This is the bottom of a drone's parachute canister. Heights are from the top of the 3 mm shelf that carries it.

- Shelf: a 60.6 mm opening, with four 3.4 mm holes at 35.5 mm radius.
- Above: a tube, 58 mm outside and 56 mm inside, starts at 26 mm.
- Inside: a piston, 55.2 mm across and 5 mm thick, under the parachute. The canister's ceiling is at 163 mm, and 420 cm³ must fit between. Cords need 4.5 mm under the piston.
- Four doubled rubber cords come down outside at 33.2 mm radius, at 45° to the shelf's holes, and end here. Strands are 4.5 mm apart, 4 mm thick when slack and under 3 mm when stretched.
- Below: a trigger with a 12 mm spigot and four screws at ±6, ±19 mm holds the piston's 8 mm stem. It covers the underside from x = -25 to 9.5 mm.
- Cords pull up 190 N here and 190 N on the piston. The tube presses down with 380 N.
- Air must follow the piston; rain must drain.
- 100 a year.

The volume decides the depth. The cup passes through the shelf and ends 35 mm below its top, which adds about 85 cm³; without that the parachute would not fit.

Cup, flange, cord anchors and screw posts make one printed PA12 piece, which no simple mould would release.

A 68 mm flange rests on the shelf, and four ears give the screws 8 mm of depth. The tube is bonded into a 58.2 mm socket, 12 mm deep. It stands on a shoulder, where 380 N over the tube's 179 mm² gives 2 MPa.

Four cleats with slots take the cords, whose ends are knotted underneath.

The floor is 2.5 mm thick. A 12.4 mm hole centres the trigger, and the stem's pull presses the trigger up against the floor instead of off its screws. The screw posts end 0.5 mm under the piston. Three 8.6 mm holes drain the cup and let air in. The wall also has a small window.

The part in FreeCAD (millimetres):

```python
"""Parachute base."""

import FreeCAD as App
import Part
from FreeCAD import Vector
from math import cos, radians, sin

PILOT_29 = 2.3
LEAD_IN = 0.4
CAGE_BORE = 56
CAGE_TUBE = (26, 143.5)
CAGE_SEAT = 58.2
CUP_D = 61.5
CUP_H = 38
CUP_SINK, CUP_FOOT_D, CUP_FLOOR, CUP_DRAINS = 35, 60, 2.5, ((18, 0), (14, 15), (14, -15))
CUP_FLANGE = (68, 3)
CUP_EAR = (7, 8)
CUP_SCREW_R = 35.5
CUP_WINDOW = (65, 6, 9, 4)
CORD_ANGLES = range(45, 360, 90)
CORD_HOLE = 4.2
CORD_GAP = 4.5
CORD_R = 33.2
CLEAT_Z = 20
CHUTE_SCREWS = [(x, y) for x in (-6, 6) for y in (-19, 19)]
PISTON_STEM = 8
PISTON_ROOM = 4.5
RELEASE_SPIGOT = 12  # centres the trigger in the cup's floor
O = Vector(0, 0, 0)
Z = Vector(0, 0, 1)


def polar(r, angle):
    return r * cos(radians(angle)), r * sin(radians(angle))


def level(points, z):
    return [Vector(x, y, z) for x, y in points]


def cylinders(d, length, points):
    return [Part.makeCylinder(d / 2, length, p) for p in points]


def turned(*profile):
    """Revolves (radius, z) corners about z."""
    points = [Vector(x, 0, z) for x, z in profile]
    return Part.Face(Part.makePolygon(points + points[:1])).revolve(O, Z, 360)


def slot(gap, d, height):
    """An upright slot along x, with gap between the centres of its ends."""
    x, r = gap / 2, d / 2
    a, b, c, e = Vector(-x, -r, 0), Vector(x, -r, 0), Vector(x, r, 0), Vector(-x, r, 0)
    outline = [
        Part.LineSegment(a, b),
        Part.Arc(b, Vector(x + r, 0, 0), c),
        Part.LineSegment(c, e),
        Part.Arc(e, Vector(-x - r, 0, 0), a),
    ]
    return Part.Face(Part.Wire([g.toShape() for g in outline])).extrude(Z * height)


CUP_SCREWS = [polar(CUP_SCREW_R, a) for a in range(0, 360, 90)]
CUP_Z = -CUP_SINK


def make_parachute_base():
    r, bore, seat, foot, floor = CUP_D / 2, CAGE_BORE / 2, CAGE_SEAT / 2, CUP_FOOT_D / 2, CUP_Z + CUP_FLOOR
    (flange, thick), (bearing, wide, sill, high) = CUP_FLANGE, CUP_WINDOW
    cup = turned((0, CUP_Z), (foot - 1, CUP_Z), (foot, CUP_Z + 1), (foot, 0), (flange / 2, 0), (flange / 2, thick), (r, thick), (r, CUP_H), (seat + LEAD_IN, CUP_H),
                 (seat, CUP_H - LEAD_IN), (seat, CAGE_TUBE[0]), (bore, CAGE_TUBE[0]), (bore, floor), (0, floor))

    ear = slot(3, *CUP_EAR).translated(Vector(CUP_SCREW_R - 1.5, 0, 0))
    ears = [ear.rotated(O, Z, a) for a in range(0, 360, 90)]

    # cleats; the two ends of each cord are knotted under them
    cleat = Part.makeBox(8.4, 14, 6, Vector(CORD_R - 8.4 / 2, -14 / 2, CLEAT_Z))
    cord_slot = slot(CORD_GAP, CORD_HOLE, 6).rotated(O, Z, 90).translated(Vector(CORD_R, 0, CLEAT_Z))
    cleat = cleat.cut(cord_slot)
    cleats = [cleat.rotated(O, Z, a) for a in CORD_ANGLES]

    bosses = cylinders(6.5, PISTON_ROOM - 0.5, level(CHUTE_SCREWS, floor))
    body = cup.multiFuse(ears + cleats + bosses).removeSplitter()

    window = Part.makeBox(flange / 2, wide, high, Vector(0, -wide / 2, sill)).rotated(O, Z, bearing)
    holes = cylinders(PILOT_29, CUP_FLOOR + PISTON_ROOM, level(CHUTE_SCREWS, CUP_Z))
    holes += cylinders(PILOT_29, CUP_EAR[1], level(CUP_SCREWS, 0))
    holes += cylinders(RELEASE_SPIGOT + 0.4, CUP_FLOOR, [Vector(0, 0, CUP_Z)])
    holes += cylinders(PISTON_STEM + 0.6, CUP_FLOOR, level(CUP_DRAINS, CUP_Z))  # the drains also let air in behind the piston
    return body.cut([window] + holes).removeSplitter()


result = make_parachute_base()
Part.show(result)
```
